Front half of a field controller. Datum: front face, x right, v up, mm. It meets a back shell, 177 × 109 (x ±88.3, v -52.8 to 56.3), 20 behind the face; a sliding release button fills the corner beyond (74,50), from 15.4 behind the face back, and moves 4 to the right. Its slide, x 56 to 80 and v 42.8 to 52.5, has its front 21 behind the face.
- Touchscreen 88 × 70 × 4.4, glued behind the face at (-25.5,-0.5), showing 80.4 × 62. Foam round it, 2 thick, is squeezed to 1.4 on the key mat, 8 behind the face.
- Circuit board: front 8.8 behind the face; 2.2 mm tapping screws at (-77.5,39), (-77.5,-38), (24,39), (24,-42), (79,38.3), (77.5,-38).
- Keys 9 × 6.4: x 39, 51.7, 64.4; v 32.4, 19.7, 7, -5.7, without the last.
- Keys 7.6 × 8: (77,26.2), (77,13.5), (77,0.8), (65.4,-5.7), (34.7,-18.5), (34.7,-31.2), (-79,28.4).
- Key 8.2 × 20.6: (68.7,-24.8). Round pad 21.6: (51.7,-24.8).

Rain, knocks, -20 to +50 °C. 2,500 yearly.

So many openings and seats in one thin part call for a moulding, and PC-ABS stands a knock in the cold. The skin is 2.2 mm, and the sides slope in toward the face, so the shell leaves its mould easily.

The screen lies against the inside of the skin. A wall 1.4 mm thick surrounds it with 0.5 mm of room and ends level with its back, 6.6 behind the face. There it presses the foam onto the key mat 1.4 mm further down, and that keeps out the water that comes in round the keys. At the window only the screen's glue seals, so it must run unbroken all round the border, which is 3.8 mm wide at the sides and 4 mm above and below. The window's edge opens by 2.5 mm a side toward the face, so a finger reaches the screen's border. Each key gets 0.25 mm of room all round. Six posts, about 5 mm across with 1.7 mm holes, come down to the board and take the tapping screws. A notch makes way for the release button, and a small rib beside it keeps the slide down.

CAD program (CadQuery, mm):

```python
"""Front shell."""

import math
import cadquery as cq

DRAFT_OUT = 1


def slope(degrees):
    return math.tan(math.radians(degrees))


SEAM_W = -20
SKIN = 2.2
CASE_X, CASE_TOP, CASE_BOTTOM, CASE_BROW = 88.3, 56.3, -54, 44.4
SCREEN_AT, SCREEN, DISPLAY = (-25.5, -0.5), (80.4, 62), (88, 70, 4.4)
KEY_PITCH = 12.7
MAT_T = 0.8
BOARD_GASKET_GAP = 1.4
DISPLAY_W = -SKIN - DISPLAY[2]
KEY_BOARD_W = DISPLAY_W - BOARD_GASKET_GAP - MAT_T
NUMBER_KEY, SMALL_KEY, ENTER_KEY, ARROW_PAD = (9, 6.4), (7.6, 8), (8.2, 20.6), 21.6
NUMBER_SPOTS = [(39 + KEY_PITCH * col, 32.4 - KEY_PITCH * row) for row in range(4) for col in range(3)][:11]
FUNCTION_SPOTS = [*((77, 26.2 - KEY_PITCH * row) for row in range(3)), (65.4, -5.7), (34.7, -18.5), (34.7, -18.5 - KEY_PITCH)]
POWER_AT, ENTER_AT, ARROW_AT = (-79, 28.4), (68.7, -24.8), (51.7, -24.8)
CASE_SPOTS = [(-77.5, 39), (-77.5, -38), (24, 39), (24, -42), (79, 38.3), (77.5, -38)]
BUTTON_X = (74, 89.5)
BUTTON_V = (50, 57.5)
BUTTON_W = -15.4
BAR_W = (-24, -21)


def turn_at(points, k):
    a, b, c = (cq.Vector(*points[(k + step) % len(points)][:2]) for step in (-1, 0, 1))
    return (b - a).normalized(), (c - b).normalized()


def outline(points, z):
    """A closed wire at height z through corners (x, y) or (x, y, radius), given counterclockwise."""
    path = cq.Workplane("XY", origin=(0, 0, z))
    for k, (x, y, *radius) in enumerate(points):
        at, (into, out) = cq.Vector(x, y), turn_at(points, k)
        half = into.getAngle(out) / 2
        reach, bulge = (radius[0] * math.tan(half), radius[0] / math.cos(half) - radius[0]) if radius else (0, 0)
        start = at - into * reach
        path = path.lineTo(start.x, start.y) if k else path.moveTo(start.x, start.y)
        if radius:
            path = path.threePointArc(at + (out - into).normalized() * bulge, at + out * reach)
    return path.close()


def inset(points, by):
    """The same corners, moved inward."""
    moved = []
    for k, (x, y, *radius) in enumerate(points):
        into, out = turn_at(points, k)
        shift = cq.Vector(-into.y - out.y, into.x + out.x) * (by / (1 + into.dot(out)))
        moved.append((x + shift.x, y + shift.y, *(r - by for r in radius)))
    return moved


def mirrored(half):
    """A whole outline from its right half, given from the bottom up."""
    return [*half, *((-x, *rest) for x, *rest in reversed(half) if x)]


def frame(x0, x1, y0, y1, *radius):
    return [(x0, y0, *radius), (x1, y0, *radius), (x1, y1, *radius), (x0, y1, *radius)]


def pad(at, size, *radius):
    return frame(at[0] - size[0] / 2, at[0] + size[0] / 2, at[1] - size[1] / 2, at[1] + size[1] / 2, *radius)


def prism(points, start, end, draft=0):
    """An outline drawn from one height to another, narrowing by its draft."""
    if not draft:
        return outline(points, start).extrude(end - start)
    return blend((start, points), (end, inset(points, abs(end - start) * slope(draft))))


def blend(*levels):
    """A ruled loft through (height, outline) levels."""
    return cq.Workplane(obj=cq.Solid.makeLoft([outline(points, z).val() for z, points in levels], True))


def bores(spots, d, start, end):
    return cq.Workplane("XY", origin=(0, 0, start)).pushPoints(spots).circle(d / 2).extrude(end - start)


KEY_HOLES = [*((spot, NUMBER_KEY) for spot in NUMBER_SPOTS), *((spot, SMALL_KEY) for spot in (*FUNCTION_SPOTS, POWER_AT)), (ENTER_AT, ENTER_KEY)]
BUTTON_NOTCH = frame(BUTTON_X[0] - 0.1, 100, BUTTON_V[0] - 0.2, 70)


def case_outline(top=CASE_TOP):
    return mirrored([(0, CASE_BOTTOM, 400), (CASE_X - 3.3, -47.5, 7), (CASE_X, 0, 300), (CASE_X, top, 7)])


def front_form(wall=0):
    form = blend((SEAM_W, inset(case_outline(CASE_TOP - wall / 6), wall)), (-wall, inset(case_outline(CASE_BROW + 1.2 + wall * 0.4), wall + 0.6)))
    return form.faces(">Z").edges().fillet(3.2 - wall)


DISPLAY_EDGE = pad(SCREEN_AT, DISPLAY, 1)
SCREEN_WALL = (0.5, 1.9)

posts = prism(frame(60, 61.6, 43.6, 50), BAR_W[1] + 0.2, 0, -0.5)  # keeps the release down
for x, y in CASE_SPOTS:
    posts = posts.union(cq.Solid.makeCone(2.5, 2.5 - KEY_BOARD_W * slope(DRAFT_OUT), -KEY_BOARD_W, cq.Vector(x, y, KEY_BOARD_W)))
posts = posts.intersect(front_form(SKIN / 2).union(prism(frame(50, 70, 40, 52), SEAM_W - 3, SEAM_W)))

screen_wall = prism(inset(DISPLAY_EDGE, -SCREEN_WALL[1]), -SKIN, DISPLAY_W, 0.6).cut(
    prism(inset(DISPLAY_EDGE, -SCREEN_WALL[0]), -SKIN, DISPLAY_W, -0.6)
)

shell = front_form().cut(front_form(SKIN)).union(posts).union(screen_wall)
shell = shell.cut(bores(CASE_SPOTS, 1.7, KEY_BOARD_W, -SKIN))
window = pad(SCREEN_AT, SCREEN, 0.6)
shell = shell.cut(blend((-SKIN, window), (-1.5, window), (0, inset(window, -2.5))))
shell = shell.cut(prism(frame(-95, POWER_AT[0] + 5.2, POWER_AT[1] - 5.4, POWER_AT[1] + 5.4, 2), 0, -0.6, 10))
for spot, size in KEY_HOLES:
    shell = shell.cut(prism(inset(pad(spot, size, 1.8), -0.25), -SKIN, 0))
shell = shell.cut(bores([ARROW_AT], ARROW_PAD + 0.5, -SKIN, 0))
shell = shell.cut(prism(BUTTON_NOTCH, BUTTON_W + 0.2, SEAM_W, -DRAFT_OUT))

result = shell
```
